A 120 mm axial fan, 200,000 a year, needs a housing that guides its air, carries its motor and passes up to 30 N from face to face. Heights count from the outlet face: the body is 120 mm square and 25 mm deep, with 5 mm thread-forming screws entering both faces on a 105 mm square; a 113 mm impeller sweeps 7 to 22 mm, and its 40 mm hub starts at 6.5 mm. On the axis sit a 37 mm driver board (4 to 5 mm), a stator with an 11.06 mm bore and keyways 1.4 and 2.2 mm wide at 90° (8 to 14 mm, 6 mN·m), and an 8 mm bearing bush (6 to 16 mm) that takes 23 N knocks both ways and has a 6 mm washer running on its upper end, while two 1.2 mm leads run from the board to the edge. Below the bush come the shaft's 5.5 mm retaining washer (5.1 to 5.6 mm), a rubber oil plug in a 9 mm seat (0.6 to 5 mm) and a 36 mm label, sunk into the outlet face.

The housing needs a close throat, a firm bearing seat and little in the air's way. I mould it in PBT-GF30, with four slides to form the waist between two 4 mm flanges. The 116 mm throat leaves 1.5 mm at the blade tips and flares at both faces.

Four struts carry the motor seat; they are 3.5 mm high and stay 3.5 mm clear of the blades, except at their roots, where they rise to the seat's 5.5 mm rim and clear the blades by 1.5 mm. Three are 4.5 mm wide; the fourth is 9.5 mm, with a 6 x 2.2 mm channel and small clips for the leads.

The stator fits over an 11 mm tube with keys 1.2 and 2 mm wide, so it goes on one way only. Glue fills the gap between them, holds the stator down and lets it hoop the tube. Inside, twelve pointed ribs grip the bush by 0.2 mm on the diameter. They stop gripping at 14 mm, where the stator no longer hoops the tube. A ledge at 6 mm takes knocks one way. The tube's rim, hot-staked to a 1 mm lip, takes them the other way; its 6.6 mm bore clears the washer. Corner holes of 4.5 mm let the screws form their thread.

CAD program (FreeCAD, mm):

```python
"""Fan frame. With the tube's rim staked over the sleeve."""

import FreeCAD as App
import Part
from FreeCAD import Vector
from math import acos, cos, pi, radians, sin, tan

SIDE, DEPTH, HOLE_PITCH, HOLE_D = 120, 25, 105, 4.5
DRAFT = 1
SLOPE = tan(radians(DRAFT))
FRAME_CORNER, FLANGE, FLANGE_TIP = 5, 4, 3.5
THROAT_R, WALL_R, FLARE_R, FLARE_H, MOUTH_FLATS = 58, 60.6, 63.5, 7.5, 117
SHOULDER_R, SHOULDER_H = 64.5, 8
POST_D, POST_TAIL, WEB_T = 8, 7, 2
POCKET_H, POCKET_RIM, POCKET_RIB = 1.8, 1.5, 10
SEAT_R, SEAT_T, SEAT_RIM, SEAT_H = 21, 2, 1.7, 5.5
STRUT_ANGLE, STRUT_OFFSET, STRUT_W, STRUT_H = -43, 17, 4.5, 3.5
LEAD_ANGLE = STRUT_ANGLE - 90
CHANNEL_OFFSET, CHANNEL_STRUT_W, CHANNEL_W, CHANNEL_H = 11, 9.5, 6, 2.2
CHANNEL_FROM, SLOT_AT, SLOT_L, SLIT_W = 9.5, 67.5, 4, 1.6
CLIPS, CLIP_L, CLIP_REACH, CLIP_T = ((33, -1), (47, 1)), 3, 4, 0.9  # (place, side)
LABEL_D = 36
LABEL_SINK = 0.3
ARROW_L, ARROW_W, ARROW_DEPTH = 6, 3, 0.3
EJECTOR_R, EJECTOR_ANGLE, EJECTOR_D, EJECTOR_SINK = 20.2, 85, 3, 0.2  # round marks on the motor seat's rim
TUBE_D, TUBE_FOOT_D, CHAMBER_D, LIP_T, LIP_BORE = 11, 12.4, 8.5, 1, 6.6
LEDGE_T, LEDGE_BORE, RIM_STOCK = 1, 6.6, 0.8  # as moulded, the rim stands higher by the stock for the lip
KEYS, KEY_R = ((0, 1.2), (90, 2)), 6  # (angle, width): unequal, so that the stack goes on one way up only
SLEEVE_D = 8
SLEEVE_L = 10
SLEEVE_Z = 6
CRUSH_RIBS, CRUSH_TIP, CRUSH_W, CRUSH_H = 12, 0.1, 0.7, 0.5
CRUSH, SEAT_PLAY = 0.2, 0.3  # on the diameter, both more than the 0.16 by which seat and sleeve scatter
SLEEVE_TOP, LEDGE_Z = SLEEVE_Z + SLEEVE_L, SLEEVE_Z - LEDGE_T
TUBE_TOP = SLEEVE_TOP + LIP_T
PLUG_SEAT_D = 9
PLUG_Z = 0.6
PLUG_H = 2.4
LAMINATIONS = 12
LAMINATION_T = 0.5
STACK_Z = 8
STACK_H = LAMINATIONS * LAMINATION_T
CORNERS = [(x * HOLE_PITCH / 2, y * HOLE_PITCH / 2) for x in (-1, 1) for y in (-1, 1)]
# x runs out along the lead channel
CHANNEL = (
    App.Placement(Vector(0, 0, 0), App.Rotation(Vector(0, 0, 1), LEAD_ANGLE))
    * App.Placement(Vector(0, -CHANNEL_OFFSET, 0), App.Rotation())
)
SLOT = CHANNEL.multVec(Vector(SLOT_AT, 0, 0))


def polygon_face(points):
    return Part.Face(Part.makePolygon([*points, points[0]]))


def revolved(*points, seam=0):
    """The solid that an outline of (radius, z) points sweeps about Z."""
    face = polygon_face([Vector(r, 0, z) for r, z in points])
    return turned(face.revolve(Vector(0, 0, 0), Vector(0, 0, 1), 360), seam)


def turned(shape, angle):
    return shape.rotated(Vector(0, 0, 0), Vector(0, 0, 1), angle)


def flipped(shape):
    """The shape as seen from the frame's other face."""
    return shape.rotated(Vector(0, 0, 0), Vector(1, 0, 0), 180).translated(Vector(0, 0, DEPTH))


def channel_place(x, y=0, z=0):
    return CHANNEL * App.Placement(Vector(x, y, z), App.Rotation())


def centred_box(length, width, height, place=None):
    """A box that stands on the middle of its base."""
    box = Part.makeBox(length, width, height, Vector(-length / 2, -width / 2, 0))
    if place is not None:
        box.Placement = place
    return box


def drafted_box(length, width, height):
    """A box that stands on the middle of its base and narrows upwards."""
    x, y, inset = length / 2, width / 2, height * tan(radians(DRAFT / 2))
    wedge = Part.makeWedge(-x, 0, -y, -y + inset, -x + inset, x, height, y, y - inset, x - inset)
    return wedge.rotated(Vector(0, 0, 0), Vector(1, 0, 0), 90)


def upright_edges(shape):
    return [e for e in shape.Edges if abs(e.tangentAt(e.FirstParameter).z) > 0.999]


def frame_blank():
    """The frame's outside: two flanges, the waist between them, and a post with its web at each corner."""
    out, diagonal = SIDE * 0.72, HOLE_PITCH / 2 ** 0.5
    waist = [(out, FLANGE_TIP), (SHOULDER_R, FLANGE), (WALL_R, SHOULDER_H)]
    blank = centred_box(SIDE, SIDE, DEPTH)
    blank = blank.makeFillet(FRAME_CORNER, upright_edges(blank))
    blank = blank.cut(revolved(*waist, *[(r, DEPTH - z) for r, z in waist[::-1]]))

    touch = pi - acos(POST_D / 2 / POST_TAIL)
    x, y = POST_D / 2 * cos(touch), POST_D / 2 * sin(touch)
    web = Part.makeBox(diagonal - THROAT_R, WEB_T, DEPTH, Vector(THROAT_R - diagonal, -WEB_T / 2, 0))
    tail, left, right = Vector(-POST_TAIL, 0, 0), Vector(x, y, 0), Vector(x, -y, 0)
    outline = Part.Wire([
        Part.LineSegment(tail, left).toShape(),
        Part.Arc(left, Vector(POST_D / 2, 0, 0), right).toShape(),
        Part.LineSegment(right, tail).toShape(),
    ])
    post = Part.Face(outline).extrude(Vector(0, 0, DEPTH)).fuse(web).translated(Vector(diagonal, 0, 0))
    blank = blank.fuse([turned(post, 45 + 90 * k) for k in range(4)])

    # arrows for the flow and the turning sense
    tip, neck, w = ARROW_L / 2, ARROW_L / 2 - ARROW_W, ARROW_W / 2
    points = [(-tip, -0.6), (neck, -0.6), (neck, -w), (tip, 0), (neck, w), (neck, 0.6), (-tip, 0.6)]
    arrow = polygon_face([Vector(0, y, z) for y, z in points]).extrude(Vector(-ARROW_DEPTH, 0, 0))
    flow = arrow.rotated(Vector(0, 0, 0), Vector(1, 0, 0), -90)
    return blank.cut([
        flow.translated(Vector(SIDE / 2, 0, DEPTH / 2 - tip)),
        arrow.translated(Vector(SIDE / 2, 0, DEPTH / 2 + tip)),
    ])


def mouth():
    """Flats that keep a flared mouth inside the square."""
    return drafted_box(MOUTH_FLATS, MOUTH_FLATS, DEPTH)


def pockets():
    """Coring of a flange's four corners."""
    side = SIDE - 2 * POCKET_RIM
    rib = centred_box(2 * SIDE, POCKET_RIB, DEPTH)
    lead = centred_box(SIDE / 3, CHANNEL_STRUT_W + POST_D, DEPTH, channel_place(SLOT_AT))
    coring = centred_box(side, side, POCKET_H).cut([
        Part.makeCylinder(FLARE_R + POCKET_RIM, DEPTH),
        turned(rib, 45),
        turned(rib, 135),
        lead,
    ])
    return Part.makeCompound([s.makeFillet(0.6, upright_edges(s)) for s in coring.Solids])


def crush_ribs():
    """Pointed ribs that the sleeve flattens. They grip only as high as the stack hoops the tube; their ramps lead it in."""
    grip, ramp = (SLEEVE_D - CRUSH) / 2, STACK_Z + STACK_H - 1
    rib = polygon_face([
        Vector(grip, -CRUSH_TIP / 2, SLEEVE_Z),
        Vector(grip + CRUSH_H, -CRUSH_W / 2, SLEEVE_Z),
        Vector(grip + CRUSH_H, CRUSH_W / 2, SLEEVE_Z),
        Vector(grip, CRUSH_TIP / 2, SLEEVE_Z),
    ]).extrude(Vector(0, 0, SLEEVE_L))
    rib = rib.cut(revolved(
        (0, ramp), (grip - 0.1, ramp), (grip + CRUSH_H, SLEEVE_TOP), (0, SLEEVE_TOP), seam=180
    ))
    return [turned(rib, 360 / CRUSH_RIBS * k) for k in range(CRUSH_RIBS)]


def clip_places(z=0):
    return [channel_place(at, side * (CHANNEL_W - CLIP_REACH) / 2, z) for at, side in CLIPS]


def strut(width, height):
    """A drafted strut along x, wider towards the inside of the frame."""
    foot, top = width / 2, width / 2 + height * SLOPE
    points = [(-foot, 0), (foot, 0), (top, height), (-top, height)]
    return polygon_face([Vector(0, y, z) for y, z in points]).extrude(Vector(SHOULDER_R + 2, 0, 0))


def screw_holes():
    """Half of each corner hole, from a face to the middle of the frame."""
    hole = revolved((0, 0), (HOLE_D / 2, 0), (HOLE_D / 2 - 0.12, DEPTH / 2), (0, DEPTH / 2))
    return Part.makeCompound([hole.translated(Vector(x, y, 0)) for x, y in CORNERS])


def outlet_room():
    """What is open from the outlet face: the flare between the struts, the lead channel, and the oil chamber under the sleeve's ledge."""
    high = FLARE_H + 1
    spider = revolved(
        (0, 0), (SEAT_R, 0), (SEAT_R + high * SLOPE, high), (0, high), seam=LEAD_ANGLE - 38
    )
    struts = [
        turned(strut(STRUT_W, high).translated(Vector(0, -STRUT_OFFSET, 0)), STRUT_ANGLE + 90 * k)
        for k in (0, 1, 2)
    ]
    struts.append(turned(strut(CHANNEL_STRUT_W, high).translated(Vector(0, -CHANNEL_OFFSET, 0)), LEAD_ANGLE))
    spider = spider.fuse(struts)

    channel = centred_box(
        SLOT_AT - CHANNEL_FROM, CHANNEL_W, CHANNEL_H, channel_place((CHANNEL_FROM + SLOT_AT) / 2)
    ).cut([centred_box(CLIP_L, CLIP_REACH, 2 * CHANNEL_H, place) for place in clip_places()])

    seat, step = PLUG_SEAT_D / 2, PLUG_Z + PLUG_H + 0.2
    chamber = revolved(
        (0, 0), (LABEL_D / 2 + 0.3, 0), (LABEL_D / 2 + 0.3, LABEL_SINK), (seat + 0.4, LABEL_SINK),
        (seat, LABEL_SINK + 0.6), (seat, step), (CHAMBER_D / 2, step), (CHAMBER_D / 2 - 0.05, LEDGE_Z),
        (LEDGE_BORE / 2, LEDGE_Z), (LEDGE_BORE / 2, SLEEVE_Z), (0, SLEEVE_Z), seam=LEAD_ANGLE - 38,
    )
    ejector = Part.makeCylinder(EJECTOR_D / 2, EJECTOR_SINK).translated(Vector(EJECTOR_R, 0, 0))
    ejectors = [turned(ejector, EJECTOR_ANGLE + 90 * k) for k in range(4)]
    slot = centred_box(SLOT_L, CHANNEL_W, FLANGE, channel_place(SLOT_AT))
    # the leads, with their plug on, slip in from the edge
    slit = Part.makeBox(SIDE / 2 + SLOT.x, SLIT_W, FLANGE, Vector(-SIDE / 2, SLOT.y - SLIT_W / 2, 0))
    flare = revolved(
        (0, 0), (FLARE_R, 0), (FLARE_R - (FLARE_R - THROAT_R) * high / FLARE_H, high), (0, high),
        seam=LEAD_ANGLE - 10,
    )
    return (
        flare
        .common(mouth())
        .cut(spider)
        .fuse([channel, chamber, *ejectors, pockets(), screw_holes(), slot, slit])
    )


def intake_room():
    """What is open from the intake face: the throat, the motor seat round the bearing tube, and the sleeve's seat in it."""
    seat, neck, bore, rim = SEAT_R - SEAT_RIM, DEPTH - FLARE_H, (SLEEVE_D + SEAT_PLAY) / 2, TUBE_TOP + RIM_STOCK
    room = revolved(
        (0, SLEEVE_Z), (bore, SLEEVE_Z), (bore + 0.1, rim), (TUBE_D / 2 - 0.3, rim),
        (TUBE_D / 2 - 0.06, STACK_Z + STACK_H), (TUBE_D / 2, STACK_Z), (TUBE_FOOT_D / 2, STACK_Z),
        (TUBE_FOOT_D / 2 + 0.15, SEAT_T + 0.6), (TUBE_FOOT_D / 2 + 0.7, SEAT_T), (seat - 0.1, SEAT_T), (seat, SEAT_H),
        (SEAT_R + 0.5, SEAT_H), (SEAT_R + 2.5, STRUT_H), (THROAT_R - 0.05, STRUT_H), (THROAT_R + 0.15, neck),
        (FLARE_R, DEPTH), (0, DEPTH), seam=LEAD_ANGLE + 90,
    )
    room = room.common(flipped(mouth())).cut(crush_ribs())
    for angle, width in KEYS:  # keys for the stator
        key = drafted_box(1, width, STACK_H).translated(Vector(KEY_R - 0.5, 0, STACK_Z))
        room = room.cut(turned(key, LEAD_ANGLE + angle))

    # windows behind the lead clips
    windows = [centred_box(CLIP_L, CLIP_REACH, STRUT_H, place) for place in clip_places(CLIP_T)]
    return room.fuse([
        pockets().translated(Vector(0, 0, DEPTH - POCKET_H)),
        flipped(screw_holes()),
        *windows,
    ])


def moulded_frame():
    return frame_blank().cut(outlet_room()).cut(intake_room())


def ring(outer, bore, height):
    return Part.makeCylinder(outer / 2, height).cut(Part.makeCylinder(bore / 2, height))


result = (
    moulded_frame()
    .cut(Part.makeCylinder(TUBE_D / 2, 2 * RIM_STOCK, Vector(0, 0, TUBE_TOP)))
    .fuse(ring(TUBE_D - 1, LIP_BORE, LIP_T).translated(Vector(0, 0, SLEEVE_TOP)))
    .removeSplitter()
)
Part.show(result)
```
